A motor's cooling blower moves up to 600 m³/h with a wheel 160 mm across and 60 mm wide, and this half of its housing carries the fan motor; an inlet half will be made to the same outline and screwed to it with M4. Taking the wheel's axis and the joint between the halves as datum, the wheel's back lies 26 mm behind the joint, and the fan motor's mounting face 34 mm behind it, with a 23 mm spigot, 4 mm long, and four M4 threads on 58 mm at 45° to the vertical. The air leaves downward through a flat seat 105 mm below the axis, whose window runs from 49 to 134 mm forward of the axis and 46 mm to each side of the joint, and where M6 holes wait 57.5 mm behind the joint, 41.5 and 146.5 mm forward of the axis. The blower stands in open air from −30 to +40 °C, and 400 are wanted yearly.

A spiral with a foot, lugs and a motor seat is many pieces in sheet but one in a casting. At 400 a year it is sand cast in A356, with 4 mm walls and 1.5° of draft from the joint.

Four arcs, from 86.5 to 128 mm in radius, open the spiral towards the outlet. The half is 50 mm deep, which leaves the air room beside the wheel. Its side wall would then lie too far back for the fan motor, so the middle is dished inward by 12 mm. The dish's inner face meets the motor at 34 mm, and the screw heads sit sheltered in the hollow. A 24 mm hole takes the spigot.

The foot is 120 mm long at its outer edge, and runs 65 mm out from the joint to reach the M6 holes. Without draft over those 65 mm it would tear the mould, so its top and ends slope by 1.5° too, 1.7 mm fuller at the joint than at the outer edge. On that slope the M6 screws would bear on one side only, so the outer 14.7 mm of the top is milled flat from behind, from 6 to 6.4 mm thick down to 5 mm. The underside is cast with the same slope and 2 mm more, and milled flat as well. Three lugs for the M4 screws stand outside the spiral, so no screw crosses the air. Ribs along the joint tie them to the wall.

CAD program (CadQuery, mm):

```python
"""Scroll motor half."""

import math
import cadquery as cq

QUARTERS = (0, 90, 180, 270)
CLEAR = {3: 3.4, 4: 4.5, 5: 5.5, 6: 6.6, 8: 9}
SEAT_TOP = 141
BLOWER_UP = 246
SCROLL_ARCS = [((10, -3.5), 128), ((10, 7), 117.5), ((-8, 7), 99.5), ((-8, -6), 86.5)]  # centre and radius of each quarter turn
SCROLL_FRONT, SCROLL_THROAT = SCROLL_ARCS[0][0][0] + SCROLL_ARCS[0][1], 45
SCROLL_HALF, SCROLL_WALL, SCROLL_DRAFT, SCROLL_EDGE = 50, 4, 1.5, 5
FOOT_X, FOOT_Y, FOOT_L, FOOT_HALF, FOOT_T = 94, SEAT_TOP - BLOWER_UP, 120, 65, 5
FOOT_SCREWS = [(FOOT_X + x, -57.5) for x in (-52.5, 52.5)]
FOOT_STOCK, FOOT_SEAT_W = 1, 14.7  # the M6 screws' seat is milled into the foot's top from behind, 0.3 short of the side wall
SEAM_ANGLES, SEAM_LUG_OUT, SEAM_LUG_T, SEAM_RIB_T = (20, 155, 220), 6, 5, 3
DISH_R = 46
DISH_MOUTH = 60
DISH_Z = -38
FAN_SCREW_R = 29


def polar(r, angle, centre=(0, 0)):
    return (centre[0] + r * math.cos(math.radians(angle)), centre[1] + r * math.sin(math.radians(angle)))


def scroll_solid(wall):
    """The spiral and its outlet, drawn in from the seam's outside by wall."""
    (x, y), radius = SCROLL_ARCS[-1]
    front, throat, bottom = SCROLL_FRONT - wall, SCROLL_THROAT + wall, FOOT_Y - 20
    # the throat's rounding touches the last arc and the outlet's side
    corner = 2.5 + wall
    reach = radius - wall + corner
    last_turn = math.degrees(math.asin((throat - corner - x) / reach))
    corner_centre = (throat - corner, y - reach * math.cos(math.radians(last_turn)))

    outline = cq.Workplane("XY").moveTo(front, SCROLL_ARCS[0][0][1])
    for (centre, r), start, turn in zip(SCROLL_ARCS, QUARTERS, (90, 90, 90, last_turn)):
        outline = outline.threePointArc(polar(r - wall, start + turn / 2, centre), polar(r - wall, start + turn, centre))
    return (
        outline.threePointArc(polar(corner, (90 + last_turn) / 2, corner_centre), (throat, corner_centre[1]))
        .lineTo(throat, bottom)
        .lineTo(front, bottom)
        .close()
        .extrude(SCROLL_HALF - wall, taper=SCROLL_DRAFT)
        .faces(">Z")
        .edges()
        .fillet(3 if wall else SCROLL_EDGE)
        .mirror("XY")
    )


SEAM_ARCS = [SCROLL_ARCS[a // 90] for a in SEAM_ANGLES]
SEAM_LUGS = [polar(r + SEAM_LUG_OUT, a, centre) for (centre, r), a in zip(SEAM_ARCS, SEAM_ANGLES)]


def scroll_foot():
    """Its top and ends are drafted from the joint; the screws' seat is milled flat, and so is the underside, cast with 2 mm and the draft to spare."""
    slope, seat = math.tan(math.radians(SCROLL_DRAFT)), FOOT_Y + FOOT_T
    top, step, draft = seat + FOOT_STOCK, FOOT_HALF - FOOT_SEAT_W, FOOT_HALF * slope
    rear, front = FOOT_X - FOOT_L / 2, FOOT_X + FOOT_L / 2
    profile = [(FOOT_Y, 0), (top + draft, 0), (top + FOOT_SEAT_W * slope, -step), (seat, -step), (seat, -FOOT_HALF), (FOOT_Y, -FOOT_HALF)]
    plan = [(rear - draft, 0), (front + draft, 0), (front, -FOOT_HALF), (rear, -FOOT_HALF)]
    return (
        cq.Workplane("YZ").polyline(profile).close().extrude(2 * FOOT_X)
        .intersect(cq.Workplane("XZ").polyline(plan).close().extrude(2 * FOOT_X))
    )


def scroll_half():
    below = cq.Workplane("XY").box(2 * FOOT_X, 30, 2 * FOOT_HALF).translate((FOOT_X, FOOT_Y - 15, 0))
    half = scroll_solid(0).cut(below).union(scroll_foot())
    for (centre, r), a, lug in zip(SEAM_ARCS, SEAM_ANGLES, SEAM_LUGS):  # a rib runs out along the seam on each side of a lug
        x, y = polar(r - 0.5, 23)
        rib = (
            cq.Workplane("XY")
            .polyline([(r / 2, 0), (x, -y), (r + SEAM_LUG_OUT + 5, 0), (x, y)])
            .close()
            .extrude(-SEAM_RIB_T)
            .edges("|Z")
            .edges(">X")
            .fillet(6)
            .rotate((0, 0, 0), (0, 0, 1), a)
            .translate((*centre, 0))
        )
        cone = cq.Solid.makeCone(5.8, 5.3, SEAM_LUG_T, cq.Vector(*lug, 0), cq.Vector(0, 0, -1))
        half = half.union(rib).union(cq.Workplane(obj=cone))
    return half.cut(scroll_solid(SCROLL_WALL))


def dish(points, radius):
    """A round piece from (radius, station) points, its inner end's edge rounded."""
    return (
        cq.Workplane("XZ")
        .polyline(points)
        .close()
        .revolve(360, (0, 0, 0), (0, 1, 0))
        .faces(">Z")
        .edges()
        .fillet(radius)
    )


def motor_half_body():
    back = -SCROLL_HALF
    outside = dish([(0, back), (DISH_MOUTH + 2, back), (DISH_MOUTH + 2, back + SCROLL_WALL), (DISH_R + 2, DISH_Z + SCROLL_WALL),
                    (0, DISH_Z + SCROLL_WALL)], 6)
    inside = dish([(0, back), (DISH_MOUTH, back), (DISH_R, DISH_Z), (0, DISH_Z)], 4)
    return scroll_half().union(outside).cut(inside)


dish_floor = cq.Workplane("XY", origin=(0, 0, DISH_Z))
fan_holes = dish_floor.polarArray(FAN_SCREW_R, 45, 360, 4).circle(CLEAR[4] / 2).extrude(SCROLL_WALL + 1)
shaft_hole = dish_floor.circle(24 / 2).extrude(SCROLL_WALL + 1)
seam_holes = cq.Workplane("XY").pushPoints(SEAM_LUGS).circle(CLEAR[4] / 2).extrude(-(SEAM_LUG_T + 1))
foot_holes = (
    cq.Workplane("XZ", origin=(0, FOOT_Y, 0))
    .pushPoints(FOOT_SCREWS)
    .circle(CLEAR[6] / 2)
    .extrude(-(FOOT_T + 1))
)

result = motor_half_body().cut(fan_holes).cut(shaft_hole).cut(seam_holes).cut(foot_holes)
```
